The power transistors of a robot joint sit on a board above the brake, out of reach of any cool metal. Lead their heat, taken as 15 W, down to the motor's end shield.

Measure from the shield's face and the joint's axis. The brake is 90 mm across and 20 mm high. Above it, an encoder ring 57 mm across spins up to a height of 25 mm. The board is 1.6 mm of FR4 with its underside at 28 mm, and the transistors on top of it cover x = -17 to 23, y = 29 to 46 mm. A brake stud stands at x = -25, y = 43. The shield is 8 mm thick out to a radius of 57 mm and can be tapped M3.

The board is live, so it may not touch bare metal, and it must not be bent. The joint is closed, with no air flow. 200 a year.

The heat has to pass round the brake, so the block is an upside-down L: a foot beside the brake and an arm over it. I mill it from 6061-T6, 40 mm long to cover the whole row of transistors.

The foot is 9 mm thick and starts at y = 46, 1 mm clear of the brake. The arm is 5.5 mm thick, passes 0.5 mm above the brake and ends at y = 29.3, 0.8 mm short of the encoder ring. The top is at 26 mm. That leaves 2 mm for a 2.5 mm soft insulating pad, which touches the board without bending it.

The pad of 40 x 17 mm costs 0.002 / (5 x 0.00068) = 0.6 K/W, the metal about 0.7 and the dry joint under the foot, at 0.0001 m2 K/W over 340 mm2, about 0.3, so 15 W raises the board's underside some 24 K over the shield. The board itself comes on top of that. Plain FR4 would cost 0.0016 / (0.3 x 0.00068) = 7.8 K/W, nearly 120 K, so the board must have plated vias under the transistors. Vias 0.3 mm wide and 1 mm apart, with 0.025 mm of copper, bring it down to about 0.3 K/W, and the transistors to some 28 K over the shield. Two M3 screws run down through the foot, with their heads sunk 5.5 mm, clear of the pad.

CAD program (build123d, mm):

```python
"""Large heat sink. Leads the bridge's heat past the brake into the end shield, and so through the drive to the casting.

z = 0 is the joint's clamp face, so the end shield's face, from which the brief measures, is at z = 167.1."""

import math
from types import SimpleNamespace
from build123d import *

BALL_W = 7
FLANK_SLOPE = math.tan(math.radians(15))  # of a clamp's V: by friction alone the collars hold 1500, 750 and 280 N m


def joint_size(**sizes):
    """A joint's sizes, with the depths of its drive worked out from the clamp face (z = 0) inward."""
    j = SimpleNamespace(**sizes)
    j.root_r, j.root_t, j.collar_r = j.lip_r - j.flank, j.lip_t + j.flank * FLANK_SLOPE, j.r - j.band_t
    j.face = j.half + 0.5
    j.retainer_z = j.face + 0.5
    j.head_z = j.retainer_z + j.front_d
    j.bearing_z = j.head_z + j.front_d
    j.bearing_end = j.bearing_z + j.bearing_w
    j.hub_z = j.bearing_z + round(j.bearing_w / 3)
    j.shoulder_z = j.bearing_end + j.step
    j.rim_z = j.head_z + j.front_l + 2 * j.front_d
    j.cup_z = j.shoulder_z + 1
    j.tube_z = j.cup_z + j.boss_t
    j.recess_z = j.tube_z + j.tube_flange - 0.5 - j.output_l
    j.spline_z = j.cup_z + j.cup_l
    j.spline_end = j.spline_z + j.spline_w
    j.pilot_l = j.cord + 3
    j.v_ring_z = j.spline_z - 1.5 * j.v_ring
    j.front_ball = j.spline_end + 2.5
    j.stack_z = j.front_ball + BALL_W + 3.5
    j.web_end = j.stack_z - j.winding - 1
    j.coil_r = j.stator_r - 1.8
    j.stack_end = j.stack_z + j.stack
    j.shield_z = j.stack_end + j.winding + 1
    j.wall_end = j.shield_z + SHIELD_SPIGOT
    j.brake_z = j.shield_z + j.shield_t
    j.rear_ball = j.brake_z - 1.5 - BALL_W
    j.disc_end = j.brake_z + round(0.55 * j.brake_t)
    j.board_z = j.brake_z + 3 + j.standoff
    j.sink_end = j.board_z - 0.8 * GAP_PAD
    j.ring_end = j.board_z - 3
    j.shaft_end = j.ring_end - 2
    j.tube_end = j.shaft_end + 0.4
    j.liner_r = j.tube_bore - 1
    return j


SHIELD_SPIGOT = 3
BRIDGE_X, SINK_FOOT, GAP_PAD = 3, 9, 2.5  # the middle of a board's row of transistors, and the heat sink under it
WIDE_BOARD = dict(board_r=55, board_flat=38, standoff_at=50, output_track=16.5, motor_track=26, terminal_y=42.5, terminal_pitch=13.2, sink_l=40,
                  port_ends=[(45, -14.4), (45, -21.6), (36, -32)], brake_end=(34, -2))
LARGE = joint_size(
    name="Large", r=90, reach=148, port=112, wall=7, port_rim=22, half=7, band_t=1.5, band_wall=2, lip_r=77, lip_t=3, flank=3.5, pilot_r=65.5, port_r=63,
    pin_d=5, pin_l=14, pin_r=70, collar_d=5, collar_l=20, collar_at=82.5, front_d=5, front_l=40, front_n=12, front_r=81.5, flange_r=86.2,
    case_r=72, case_bore=66, bearing_ri=50, bearing_ro=75, bearing_w=20, step=4, journal_r=57.5, seal_r=65, seal_w=7,
    gear=40, spline_r=67.5, spline_w=17, spline_d=6, spline_l=35, spline_at=60, cord=1.5, case_web=9, pitch_r=50.8, cup_l=28.6, boss_r=32, boss_bore=16, boss_t=8.5,
    output_d=10, output_l=50, output_at=25, dowel_d=4, dowel_l=40, dowel_at=28.5, tube_flange=12, v_ring=4, tube_r=13, tube_bore=11, shaft_r=20, shaft_bore=14.5, ball_r=26,
    stator_r=57.5, stack=50, winding=6.5, gap_r=43.5, rotor_bore=36, slots=24, poles=28, motor_r=66,
    shield_t=8, shield_d=4, shield_l=12, shield_at=62, brake_r=45, brake_t=20, standoff=25, lead_at=50, lead_way=5, lead=4.3, harness=4.3, core_at=4,
    sink_y=46, sink_screw=25, axis_ends=[(18, -28), (6, -28), (23, 4)], wire_hole=3.75, **WIDE_BOARD, motor_nm=8.2, brake_nm=10, rated=690, peak=802, speed=120)
THREAD = {2.5: (0.45, 2.9, 4.5, 2), 3: (0.5, 3.4, 5.5, 2.5), 4: (0.7, 4.5, 7, 3), 5: (0.8, 5.5, 8.5, 4), 6: (1, 6.6, 10, 5),
          8: (1.25, 9, 13, 6), 10: (1.5, 11, 16, 8), 16: (2, 17.5, 24, 14)}


def broken(points, edge):
    """A closed outline with a lead-in chamfer on each square outside corner."""
    corners = [Vector(p) for p in points]
    hand = math.copysign(1, sum(a.cross(b).Z for a, b in zip(corners, corners[1:] + corners[:1])))
    out = []
    for before, corner, after in zip(corners[-1:] + corners[:-1], corners, corners[1:] + corners[:1]):
        a, b = corner - before, after - corner
        if edge and corner.X and a.normalized().cross(b.normalized()).Z * hand > 0.99 and min(a.length, b.length) > 2.2 * edge:
            out += [corner - a.normalized() * edge, corner + b.normalized() * edge]
        else:
            out.append(corner)
    return [(p.X, p.Y) for p in out]


def section(*points, edge=0.5):
    """Half the section of a round piece, as (radius, z)."""
    return Face(Wire.make_polygon([(r, 0, z) for r, z in broken(points, edge)]))


def drilled(d, depth, mouth=None, mouth_depth=0):
    """A hole from z = 0 down, ending in the drill's point; mouth: a wider first part (thread, counterbore)."""
    first = [(mouth / 2, 0), (mouth / 2, -mouth_depth), (d / 2, -mouth_depth)] if mouth else [(d / 2, 0)]
    return Solid.revolve(section((0, 0), *first, (d / 2, -depth), (0, -depth - 0.182 * d), edge=0), 360, Axis.Z)


def counterbored(d, sink, depth):
    return drilled(THREAD[d][1], depth, THREAD[d][2] + 1, sink)


def cut(cutter, places):
    return [place * cutter for place in places]


def sink_screws(j, z):
    return [Pos(BRIDGE_X + side * (j.sink_l / 2 - 8), j.sink_y + SINK_FOOT / 2, z) for side in (-1, 1)]


def sink_seat(j):
    """Where the heads of its screws bear."""
    return j.brake_z + j.sink_screw - 4.5


def sink_nose(j):
    return j.motor_track + 3.3


L = LARGE
j = L

nose, heel, over_brake = sink_nose(j), j.sink_y + SINK_FOOT, j.brake_z + j.brake_t + 0.5
with BuildPart() as sink:
    with BuildSketch(Plane.YZ.offset(BRIDGE_X)):
        Polygon((j.sink_y, j.brake_z), (heel, j.brake_z), (heel, j.sink_end), (nose, j.sink_end), (nose, over_brake), (j.sink_y, over_brake), align=None)
    extrude(amount=j.sink_l / 2, both=True)
    add(cut(counterbored(3, j.sink_end - sink_seat(j), j.sink_end - j.brake_z), sink_screws(j, j.sink_end)), mode=Mode.SUBTRACT)

result = sink.part
```
